In the base and shoulder drives of a robot arm, a motor stands beside a hollow reducer. This gear sits on the reducer's input and takes the drive from the motor's pinion. Heights are from the input's face.

- Pinion: 19 teeth, module 1.5, 20° pressure angle, 95.25 mm off the axis, from -1 to 15 mm.
- Input: a spigot 67.96 mm across and 4 mm high, with six M5 threads on an 84 mm circle.
- Room: a bore of 168 mm, with a ceiling at 16 mm.
- Peak torque 108 N m. Runs in grease.
- Mesh backlash of 0.14 mm, shared equally.
- Flanks cannot be ground after hardening.
- Two in each robot, 800 a year.

The centre distance fixes the teeth: 2 × 95.25 / 1.5 - 19 = 108. The tips then run at 165 mm, 1.5 mm inside the room's wall.

A width of 14 mm lies wholly within the pinion's and leaves 2 mm under the ceiling. The tooth force at peak is 108 / 0.081 = 1.33 kN, which bends the teeth by only about 140 MPa. Hardening is for wear. Since the flanks stay as the quench leaves them, the gaps are cut 0.07 mm wider than a tight mesh needs.

The blank is turned from thick tube and hobbed, and only its 68 mm bore is ground, because that bore centres the gear on the spigot.

Six M5 screws hold it by friction: 6 × 6.4 kN × 0.15 × 42 mm = 240 N m. Their heads are sunk 6 mm, as 2 mm of headroom would not clear them.

The part in build123d (millimetres):

```python
"""Large centre gear."""

import math
from collections import namedtuple
from build123d import *

Bearing = namedtuple("Bearing", "name bore outer width grams")
BEARING_6004, BEARING_6003 = Bearing("BEARING 6004", 20, 42, 12, 0), Bearing("BEARING 6003", 17, 35, 10, 0)
SPUR_MODULE, BACKLASH, PRESSURE_ANGLE = 1.5, 0.07, 20
Winding = namedtuple("Winding", "d stack overhang gap bore rim torque stator_grams rotor_grams")
Brake = namedtuple("Brake", "torque d length circle screw screw_length bore hub hub_length disc key grams")
Motor = namedtuple("Motor", "name winding brake body square circle screw pilot nose nose_length key front rear seal tie_circle tie_screw tie_length socket_at lead lead_at")
LARGE_MOTOR = Motor("Large", Winding(115, 50, 6.5, 87, 72, 2.8, 8.2, 1470, 683), Brake(20, 103, 42.8, 90, 5, 50, 14, 30, 20, 7, (5, 14), 1500),
                    131, 132, 150, 8, 56, 14, 29.5, (5, 14), BEARING_6004, BEARING_6003, 35, 123, 4, 20, 26, 6, 47)
Drive = namedtuple("Drive", "name rated ratio grams flange case length ledge circle screw screw_length output output_circle output_screw "
                            "tube sleeve gear_circle teeth cavity track motor lid inlet stay")
LARGE_DRIVE = Drive("Large", 1176, 36.75, 19500, 250, 199, 72, 42, 233, 10, 35, 172, 140, 12, 60, 100, 84, 108, 168, 240, LARGE_MOTOR, 199, 135, (97, 270))
CENTRE_GEAR_WIDTH = 14
LEAD_IN = 0.5
Thread = namedtuple("Thread", "pitch clearance head counterbore socket")
THREADS = {3: Thread(0.5, 3.4, 5.5, 6, 2.5), 4: Thread(0.7, 4.5, 7, 8, 3), 5: Thread(0.8, 5.5, 8.5, 10, 4), 6: Thread(1, 6.6, 10, 11, 5),
           8: Thread(1.25, 9, 13, 15, 6), 10: Thread(1.5, 11, 16, 18, 8), 12: Thread(1.75, 13.5, 18, 20, 10), 20: Thread(2.5, 22, 30, 33, 17)}
DRILL_POINT = 140
OVER = Rot(180, 0, 0)


def pair(value):
    return value if isinstance(value, tuple) else (value, value)


Holes = namedtuple("Holes", "name kind places d depth thread pitch tapped", defaults=(0, 0, 0))


def polar(radius, angle):
    return radius * math.cos(math.radians(angle)), radius * math.sin(math.radians(angle))


def spots(points, z, down=False, at=Location()):
    return [at * Pos(x, y, z) * (OVER if down else Location()) for x, y in points]


def bolt_circle(d, count, z, down=False, first=0, at=Location()):
    angles = count if isinstance(count, tuple) else [first + 360 * k / count for k in range(count)]
    return spots([polar(d / 2, angle) for angle in angles], z, down, at)


def clearance(name, places, size, depth):
    return Holes(name, "through", places, THREADS[size].clearance, depth)


def counterbored(name, places, size, depth, sunk):
    return [clearance(name, places, size, depth), Holes(name, "flat", places, THREADS[size].counterbore, sunk)]


def drill(holes):
    """The holes as solids to take away."""
    cutters = []
    for h in holes:
        point = h.d / 2 / math.tan(math.radians(DRILL_POINT / 2)) if h.kind in ("blind", "reamed") else 0
        past = 0.5 * (h.kind == "through")
        mouth = (h.thread or h.d) / 2
        wall = [(mouth, -h.tapped), (h.d / 2, -h.tapped), (h.d / 2, -h.depth)] if h.thread and not past else [(mouth, -h.depth - past)]
        cutter = turned([(0, 0.5), (mouth, 0.5), *wall, (0, -h.depth - past - point)])
        cutters += [cutter.moved(place) for place in h.places]
    return cutters


Profile = namedtuple("Profile", "outside bore")  # each a run of (radius, z) with z rising


def steps(z, *lengths):
    """A run of (radius, z) from z on: each length is (diameter, end), or ((diameter, diameter), end) for a cone."""
    run = []
    for d, end in lengths:
        run += [point for point in ((pair(d)[0] / 2, z), (pair(d)[1] / 2, end)) if not run or math.dist(point, run[-1]) > 1e-6]
        z = end
    return run


def profile(outside, bore=None):
    """The section of a turned piece, with a lead-in on every square outer corner that has room for one."""
    bore = bore or [(0, outside[0][1]), (0, outside[-1][1])]

    def broken(run, other, way):
        whole, out = [other[0], *run, other[-1]], []
        for a, b, c in zip(whole, whole[1:], whole[2:]):
            before, after = math.dist(a, b), math.dist(b, c)
            turn = ((b[0] - a[0]) * (c[1] - b[1]) - (b[1] - a[1]) * (c[0] - b[0])) / before / after
            size = LEAD_IN if min(before, after) >= 2.5 else 0.3
            if turn * way > 0.99 and b[0] > 0 and min(before, after) >= 0.9:
                out += [tuple(v + (w - v) * size / length for v, w in zip(b, p)) for p, length in ((a, before), (c, after))]
            else:
                out.append(b)
        return out

    return Profile(broken(outside, bore, 1), broken(bore, outside, -1))


def section(shape):
    """The half section of a profile or of a closed run of (radius, z), to revolve about Z."""
    points = [*shape.outside, *shape.bore[::-1]] if isinstance(shape, Profile) else shape
    return Face(Wire.make_polygon([(r, 0, z) for r, z in points]))


def turned(points):
    return Solid.revolve(section(points), 360, Axis.Z)


def tip_diameter(teeth):
    return SPUR_MODULE * (teeth + 2)


def gap_flank(module, teeth, backlash, low, high):
    """Three points (radius, angle from the gap's middle) on an involute flank, from low to high modules off the pitch circle."""
    pitch, pressure = module * teeth / 2, math.radians(PRESSURE_ANGLE)
    base = pitch * math.cos(pressure)
    flank = []
    for r in (max(pitch + low * module, base), pitch + 0.1 * module, pitch + high * module):
        roll = math.acos(min(base / r, 1))
        flank.append((r, (math.pi * module / 2 + backlash) / 2 / pitch + math.tan(roll) - roll - math.tan(pressure) + pressure))
    return flank


def gap_outline(flank, root, point):
    """The outline of one tooth gap; point(radius, angle) lays it in space."""
    sides = [[point(r, way * angle) for r, angle in flank] for way in (1, -1)]
    floor = [sides[0][0], *(point(root, way * flank[0][1]) for way in (1, -1) if flank[0][0] - root > 0.01), sides[1][0]]
    lines = [Edge.make_line(a, b) for a, b in [*zip(floor, floor[1:]), (sides[0][-1], sides[1][-1])]]
    return Wire([*(Edge.make_three_point_arc(*side) for side in sides), *lines])


def spur_gaps(teeth, start, end):
    flank = gap_flank(SPUR_MODULE, teeth, BACKLASH, -1.25, 1.2)
    outline = gap_outline(flank, SPUR_MODULE * (teeth / 2 - 1.25), lambda r, a: (r * math.cos(a), r * math.sin(a), start))
    gap = Solid.extrude(Face(outline), (0, 0, end - start))
    return [gap.rotate(Axis.Z, 360 * (k + 0.5) / teeth) for k in range(teeth)]


def gear_pilot(drive):
    return drive.tube + 8


def centre_gear_profile(drive):
    return profile(steps(0, (tip_diameter(drive.teeth), CENTRE_GEAR_WIDTH)), steps(0, (gear_pilot(drive), CENTRE_GEAR_WIDTH)))


def centre_gear_holes(drive):
    return counterbored("input screws", bolt_circle(drive.gear_circle, 6, CENTRE_GEAR_WIDTH), 5, CENTRE_GEAR_WIDTH, 6)


drive = LARGE_DRIVE

with BuildPart() as part:
    revolve(section(centre_gear_profile(drive)))
    add(drill(centre_gear_holes(drive)), mode=Mode.SUBTRACT)
    add(spur_gaps(drive.teeth, -1, CENTRE_GEAR_WIDTH + 1), mode=Mode.SUBTRACT)

result = part.part
```
